Two upright guides, one on each end wall of a screw hopper, lead a steel lift plate through a 56 mm stroke 30 times a minute, indoors, with no more than a drop of oil now and then. Measured from the deck's top and from the end wall's outer face, the plate's tongue is 6 mm thick, 40 mm high and reaches 4.5 mm out of the wall; its lower end travels from -48.5 to 7.5 mm, the wall begins 4 mm above the deck, and the guide passes through a deck opening 28 mm wide that ends 11.5 mm out. The hopper is welded and varies, so about 0.5 mm must stay free between wall and guide for adjustment; if the lift jams at the bottom, its crank pushes the tongue endways with 1 N m / 32 mm = 31 N at 22 mm below the deck, and 2,400 guides are needed a year.

A steel tongue has to slide almost dry, so I mill the guide from acetal strip, which needs no separate liner.

The groove is 6.2 mm wide, 0.1 mm more than the tongue on each side. It is 4.1 mm deep: with the guide 0.5 mm off the wall, the tongue has 0.1 mm of end play, and shims under the guide correct this for each hopper. The length runs from -50 to 49 mm, so the tongue stays in the groove with 1.5 mm to spare at both ends.

The wall is only there above the deck, so all four 3.4 mm screw holes sit at 8 and 34 mm, and the lower half hangs free. That decides the thickness. At 10 mm, 5.9 mm remains behind the groove, and 31 N acting 30 mm below the lower screws, with the upper ones 26 mm higher, bends it 31 x 30² x (30 + 26) / (3 x 2,800 x 1,890) = 0.10 mm. That is little beside the 4 mm that the tongue stands in the groove. The 26 mm width leaves 1 mm a side in the deck opening.

The model, in build123d:

```python
"""Lift guide: x from the groove's middle, y outward from the guide's own face, 0.5 mm off the end wall, z from the deck's top."""

from build123d import *

CLEAR = {1.6: 1.8, 2: 2.4, 2.5: 2.9, 3: 3.4, 4: 4.5}  # clearance holes
SHEET = 1.5
RAIL_ROOM = 5.2
LIFT_T = 6
LIFT_PLAY = 0.5
TONGUE_OUT = 4.5
LIFT_BACK = -RAIL_ROOM - SHEET - LIFT_PLAY
LIFT_FACE = LIFT_BACK - LIFT_T
GUIDE_X, GUIDE_T, GUIDE_Z = LIFT_FACE + LIFT_T / 2, 10, (-50, 49)
GUIDE_SHIM = (3.2, 6, 0.5)  # picked from 0.1 to 1 to suit the welded hopper, for 0.1 to 0.2 of end play
GUIDE_W = 26
GUIDE_DEPTH = TONGUE_OUT - GUIDE_SHIM[2] + 0.1
GUIDE_SCREWS = [(GUIDE_X + x, z) for x in (-8.5, 8.5) for z in (8, 34)]
Y = Vector(0, 1, 0)
CUT = Mode.SUBTRACT
UP = (Align.CENTER, Align.CENTER, Align.MIN)


def facing(at, way, x_dir=None):
    """The place at a point whose z runs along way."""
    return Location(Plane(origin=at, x_dir=x_dir, z_dir=way))


def block(xs, ys, zs, mode=Mode.ADD):
    with Locations(tuple(sum(span) / 2 for span in (xs, ys, zs))):
        Box(*(abs(b - a) for a, b in (xs, ys, zs)), mode=mode)


def rods(points, way, d, length, mode=Mode.ADD):
    with Locations(*[facing(p, way) for p in points]):
        Cylinder(d / 2, length, align=UP, mode=mode)


def drill(points, way, d, depth):
    rods(points, way, d, depth, CUT)


def about(middle, size):
    return middle - size / 2, middle + size / 2


with BuildPart() as guide:
    block(about(0, GUIDE_W), (0, GUIDE_T), GUIDE_Z)
    block(about(0, LIFT_T + 0.2), (0, GUIDE_DEPTH), GUIDE_Z, CUT)
    drill([(x - GUIDE_X, 0, z) for x, z in GUIDE_SCREWS], Y, CLEAR[3], GUIDE_T)

result = guide.part
```
